A bench welding positioner stands on two feet, one under each upright. Distances run from the vertical plane through its tilt axis.
- Bench bolts: M10, 240 mm in front and 212 mm behind, tightened from above with a socket.
- Under each end the foot rests on a 5 mm steel pad, 45 mm wide and 42 mm long, that reaches 17 mm outward from the bolt.
- The upright is a steel channel, 132 mm long in plan and centred on the plane. It is welded on 45 mm above the pads, and covers from 10 mm inside to 14 mm outside the bolt line.
- Load through the upright: up to 400 N down and 57 N m tipping forward.
- Workshop air, spatter, knocks.
- 1,200 a year.

The foot is a beam between two pads with a flat weld seat in the middle. Square tube in S235, 45 x 45 x 3 mm, gives the 45 mm height directly. Its top is flat for 35 mm between the corner radii, which holds the upright's 24 mm.

The pads leave 402 mm free. 400 N in the middle gives 40 N m; with all 57 N m added, the section modulus of 6.2 cm³ sees under 20 MPa. The weld seat and the bolts set the size, not strength.

Both ends are sawn at 45 degrees, 486 mm long below and 396 mm above. The cut opens the tube over the bolt: the 12 mm hole passes only the bottom wall, 17 mm from the end, and the top wall starts far enough back for a socket. A square end would need a large access hole in the top. Sawing and two drilled holes are all the work there is before welding.

CAD program (CadQuery, mm):

```python
"""Foot."""

import cadquery as cq

FOOT_TUBE = 45
FOOT_WALL = 3
FOOT_R = 5
FOOT_FRONT, FOOT_REAR = -257, 229
ANCHOR_D = 12
ANCHOR_IN = 17
ANCHORS = (FOOT_FRONT + ANCHOR_IN, FOOT_REAR - ANCHOR_IN)

bore = (
    cq.Workplane("XZ", origin=(0, FOOT_REAR, FOOT_TUBE / 2))
    .rect(FOOT_TUBE - 2 * FOOT_WALL, FOOT_TUBE - 2 * FOOT_WALL)
    .extrude(FOOT_REAR - FOOT_FRONT)
    .edges("|Y")
    .fillet(FOOT_R - FOOT_WALL)
)

mitre = (
    cq.Workplane("YZ")
    .polyline([
        (FOOT_FRONT, 0),
        (FOOT_REAR, 0),
        (FOOT_REAR - FOOT_TUBE, FOOT_TUBE),
        (FOOT_FRONT + FOOT_TUBE, FOOT_TUBE),
    ])
    .close()
    .extrude(FOOT_TUBE, both=True)
)

anchor_holes = (
    cq.Workplane("XY")
    .pushPoints([(0, y) for y in ANCHORS])
    .circle(ANCHOR_D / 2)
    .extrude(FOOT_TUBE)
)

foot = (
    cq.Workplane("XZ", origin=(0, FOOT_REAR, FOOT_TUBE / 2))
    .rect(FOOT_TUBE, FOOT_TUBE)
    .extrude(FOOT_REAR - FOOT_FRONT)
    .edges("|Y")
    .fillet(FOOT_R)
    .cut(bore)
    .intersect(mitre)
    .cut(anchor_holes)
)

result = foot
```
